Behind each outlet module of a power strip, something must insulate the live rails, back them when a plug is pushed in, and hold the module in its window.

Datum: middle of the module, on the housing's outer face; z outward.

- Housing sheet 1.8 thick, window 106.5 × 39. The module's flange lies on the outside.
- The module's body is 106 × 38.6 down to z = -16. Four bosses end at z = -24, at (±42, ±13.4), for 2.9 tapping screws.
- Rails 89 long at y = -7, 0 and 7, undersides at z = -16.8. Each has tabs 6.3 (x) × 0.8 (y) at x = ±26, 2.4 to the +y side of the rail's middle. They must pass through, and terminals cover them from z = -26.5.
- The housing limits |y| to 19.5; the next unit is 121 away.
- 60 N, in or out.
- 120,000 a year; flame-retardant.

One tray can do all three jobs. It is 111 × 37.6 with a 2 mm floor, moulded in PC V0 with a straight pull.

Its end walls are 22.25 tall and press on the inside of the sheet, just beyond the window. With the flange outside, they clamp the metal. The long sides stop at 7.5, because the module's body above is wider than the tray.

Three ribs, 1.4 thick and 7.2 high, stand under the rails and take the push of a plug. Their roots are R0.7.

The floor is drawn 0.05 mm short of the bosses. The screws bend it by that and by the thickness of the sheet's paint, which takes up the play.

Six slots let the tabs through. They are 6.7 × 1.2 at the back and flare inward at 10°, so all six find their way at once. The floor's back, at z = -26.05, stays clear of the terminals.

CAD program (FreeCAD, mm):

```python
"""Rear cover. A tray, screwed to the module's bosses. Its tall ends clamp the housing's sheet against the module's flange, and its ribs back the rails.

z = 0 is the inside of the tray's floor, 24.05 below the housing's outer face.
"""

import math

import FreeCAD as App
import Part
from FreeCAD import Vector

WALL = 1.8
MODULE_H = 4
SKIN = 1.5
DRAFT = 0.5
WELL_DEPTH = 18.5
FLOOR = MODULE_H - WELL_DEPTH
UNDER = FLOOR - SKIN
POLE_PITCH = 7
C14_BLADES = ((-2, POLE_PITCH), (2, 0), (-2, -POLE_PITCH))  # IEC 60320 C14: 14 apart, earth 4 off
RAIL_L = 89
RAIL_W = 5.6
RAIL_T = 0.8
TAB_PLAY = 0.2
POLE_Y = [y for _, y in C14_BLADES]  # neutral, earth, line
TAB_W = 6.3
TAB_X, TAB_Y = (-26, 26), (RAIL_W - RAIL_T) / 2
BOSS_H = 8
BOSSES = [(x, y) for x in (-42, 42) for y in (-13.4, 13.4)]
LID_L, LID_W, LID_T, LID_HOLE = 111, 37.6, 2, 3.2
LID_WALL, LID_CORNER, LID_ROOT_R = 1.2, 3, 0.7
LID_DRAW = 0.05  # the screws bend the tray by this and the sheet's two coats of paint, onto the bosses and rails
LID_Z = UNDER - BOSS_H - LID_DRAW


def outline(x, y, r, z):
    """Rounded rectangle at height z, its corners' centres at +-x, +-y."""
    corners = [(x, y, 0), (-x, y, 90), (-x, -y, 180), (x, -y, 270)]
    arcs = [Part.makeCircle(r, Vector(cx, cy, z), Vector(0, 0, 1), a, a + 90) for cx, cy, a in corners]
    edges = []
    for i, arc in enumerate(arcs):
        start = arcs[i - 1].valueAt(arcs[i - 1].LastParameter)
        edges += [Part.makeLine(start, arc.valueAt(arc.FirstParameter)), arc]
    return Part.Wire(edges)


def drafted(along, across, r, z0, z1, angle=DRAFT):
    """Prism of a rounded rectangle, full size at z0, narrowing toward z1."""
    x, y = along / 2 - r, across / 2 - r
    inset = abs(z1 - z0) * math.tan(math.radians(angle))
    return Part.makeLoft([outline(x, y, r, z0), outline(x, y, r - inset, z1)], True, True)


def face_at(shape, z):
    """The face centred at height z."""
    return next(f for f in shape.Faces if abs(f.CenterOfMass.z - z) < 1e-4)


tall = -WALL - LID_Z
base = drafted(LID_L, LID_W, LID_CORNER, 0, -LID_T)
base = base.makeFillet(LID_ROOT_R + LID_WALL, face_at(base, -LID_T).Edges)
walls = drafted(LID_L, LID_W, LID_CORNER, 0, tall)
cavity = drafted(LID_L - 2 * LID_WALL, LID_W - 2 * LID_WALL, LID_CORNER - LID_WALL, tall, 0)
rib = drafted(RAIL_L, 1.4, 0.4, 0, BOSS_H - RAIL_T)
ribs = [rib.translated(Vector(0, y, 0)) for y in POLE_Y]

lid = base.fuse(walls).cut(cavity).multiFuse(ribs).removeSplitter()
# the roots of the walls and ribs, around the tray's floor
lid = lid.makeFillet(LID_ROOT_R, face_at(lid, 0).Edges)

# lower the long sides between the tall ends
x = LID_L / 2 - 2
profile = [(-x, tall), (1 - x, BOSS_H - 0.5), (x - 1, BOSS_H - 0.5), (x, tall), (-x, tall)]
gap = Part.Face(Part.makePolygon([Vector(px, -LID_W, pz) for px, pz in profile]))
gap = gap.extrude(Vector(0, 2 * LID_W, 0))
gap = gap.makeFillet(
    0.5,
    [e for e in gap.Edges if e.BoundBox.XLength < 0.01 and e.BoundBox.ZMax < BOSS_H],
)

# slots for the rails' tabs, flared toward the rails
flare = TAB_PLAY + LID_T * math.tan(math.radians(10))
slot = drafted(TAB_W + 2 * flare, RAIL_T + 2 * flare, flare, 0, -LID_T, 10)
slots = [slot.translated(Vector(x, y + TAB_Y, 0)) for x in TAB_X for y in POLE_Y]

holes = [Part.makeCylinder(LID_HOLE / 2, 2 * LID_T, Vector(x, y, -1.5 * LID_T)) for x, y in BOSSES]

result = lid.cut(gap).cut(slots).cut(holes).removeSplitter()
Part.show(result)
```
